Below the focusing lens of a robot's laser welding head, this part leads the beam and the argon down to the nozzle and carries the nozzle and a wire guide. From the underside of the lens block, which has an M36 x 1.5 thread 12 deep, the nozzle's holder must seat 193 lower on an M28 x 1.5 thread, 12 deep in the holder, so that the tip stands about 15 above the focus, and the wire guide's clamp, with a bore of 34.1, grips from 180 to 192. The beam is under 12 wide where it enters and narrows from there, spatter and heat come from below, weight at the arm's end is dear, and 200 are needed a year.

It is a long round piece with a thread at each end, so it is drilled and then turned against the tailstock. 6061-T6 is light and carries heat away from the nozzle.

The length between the shoulders is 193, which sets the nozzle's height above the focus without adjustment. Below, the tube is 34 outside, to suit the clamp. At the top a collar of 57 by 38 gives a broad shoulder against the block, so the tube hangs square, and a cone leads down from it.

The beam would pass a bore of 20 all the way. I open it to 25 from the top and stop just above the lower end. That takes out about 90 g and leaves a 4.5 wall in the tube. At the small thread the bore stays 20, because at 25 its root would have only 0.3 of wall; so it has 2.8. Each thread is 11 long and stops short of its hole's end.

The model, in CadQuery:

```python
"""Nozzle tube."""

import math
import cadquery as cq

DRILL_POINT = 140
BARREL_THREAD, BARREL_PITCH, BARREL_THREAD_L = 36, 1.5, 11
NOZZLE_COLLAR, NOZZLE_TUBE_D, NOZZLE_TUBE_L, HOLDER_THREAD = (57, 38), 34, 193, 28


def turned(profile):
    """Revolves a profile of (radius, height) about the Z axis."""
    return cq.Workplane("XZ").polyline(profile).close().revolve(360, (0, 0), (0, 1))


def spigot(d, pitch, length):
    """A male thread above a shoulder at height 0, with its relief and lead-in: from the shoulder to the tip."""
    root, relief = round(d / 2 - 0.8 * pitch, 1), 2 * pitch
    return [(root, 0), (root, relief), (d / 2, relief), (d / 2, length - 0.8 * pitch), (root, length)]


def below(z, profile):
    return [(r, z - h) for r, h in profile]


NOZZLE_TUBE_PROFILE = [
    *below(-NOZZLE_TUBE_L, spigot(HOLDER_THREAD, BARREL_PITCH, BARREL_THREAD_L))[::-1],
    (NOZZLE_TUBE_D / 2, -NOZZLE_TUBE_L),
    (NOZZLE_TUBE_D / 2, -NOZZLE_COLLAR[1] - 20),
    (NOZZLE_COLLAR[0] / 2, -NOZZLE_COLLAR[1]),
    (NOZZLE_COLLAR[0] / 2, 0),
    *spigot(BARREL_THREAD, BARREL_PITCH, BARREL_THREAD_L),
]
NOZZLE_BORE = 20
NOZZLE_HOLLOW = (25, NOZZLE_TUBE_L)  # diameter, depth


def barrel(profile, bore):
    return turned([(bore / 2, profile[0][1]), *profile, (bore / 2, profile[-1][1])])


def drill(d, depth):
    """A blind drill going down from height 0."""
    point = d / 2 / math.tan(math.radians(DRILL_POINT / 2))
    return turned([(0, 1), (d / 2, 1), (d / 2, -depth), (0, -depth - point)])


tube = barrel(NOZZLE_TUBE_PROFILE, NOZZLE_BORE)
tube = tube.cut(drill(*NOZZLE_HOLLOW).translate((0, 0, BARREL_THREAD_L)))

result = tube
```
